The chain oil tank of a felling head needs a filling point.

- The tank is mild steel box section with a 3 mm wall and a 26 mm hole for this part.
- A 6 mm cover plate lies 3 mm above the tank wall. Its 32 mm hole is centred on the tank's.
- The cap is a bought vented plug, G1/2, with 14 mm of thread and a 30 mm flange. It is tightened with a 24 mm spanner from outside the cover plate.
- There is no pressure, but the joint to the tank must be oil-tight and survive knocks from branches.
- 60 a year.

The cap's flange has to land clear of the cover plate, whose outer face is 9 mm above the tank. A collar 15 mm high brings the mouth 6 mm outside it, where a spanner can reach the cap.

The collar is 30 mm in diameter. That matches the cap's flange and leaves 1 mm all round in the 32 mm hole. A 25.8 mm spigot, 3 mm long, drops into the tank's hole and centres the neck for welding. The shoulder above it sits on the wall and sets the height.

The G1/2 thread runs right through, so oil flows in without a step and the tap has a free exit. The spigot still has about 2.4 mm of wall outside the thread. It is turned from S235 bar, which welds readily to the tank and is strong enough for a part without pressure.

CAD program (CadQuery, mm):

```python
"""Filler neck."""

import cadquery as cq

G12 = (20.955, 1.814, 19.1, 14)
TANK_WALL = 3
FILLER_D = 30
FILLER_L = 15
FILLER_SPIGOT = 26

FILLER_PROFILE = [(0, -TANK_WALL), (FILLER_SPIGOT / 2 - 0.6, -TANK_WALL), (FILLER_SPIGOT / 2 - 0.1, 0.5 - TANK_WALL), (FILLER_SPIGOT / 2 - 0.1, 0), (FILLER_D / 2, 0),
                  (FILLER_D / 2, FILLER_L - 0.5), (FILLER_D / 2 - 0.5, FILLER_L), (0, FILLER_L)]

neck = (
    cq.Workplane("XZ")
    .polyline(FILLER_PROFILE)
    .close()
    .revolve(360, (0, 0, 0), (0, 1, 0))
    .faces(">Z")
    .workplane(origin=(0, 0, FILLER_L))
    .hole(G12[0])
)

result = neck
```
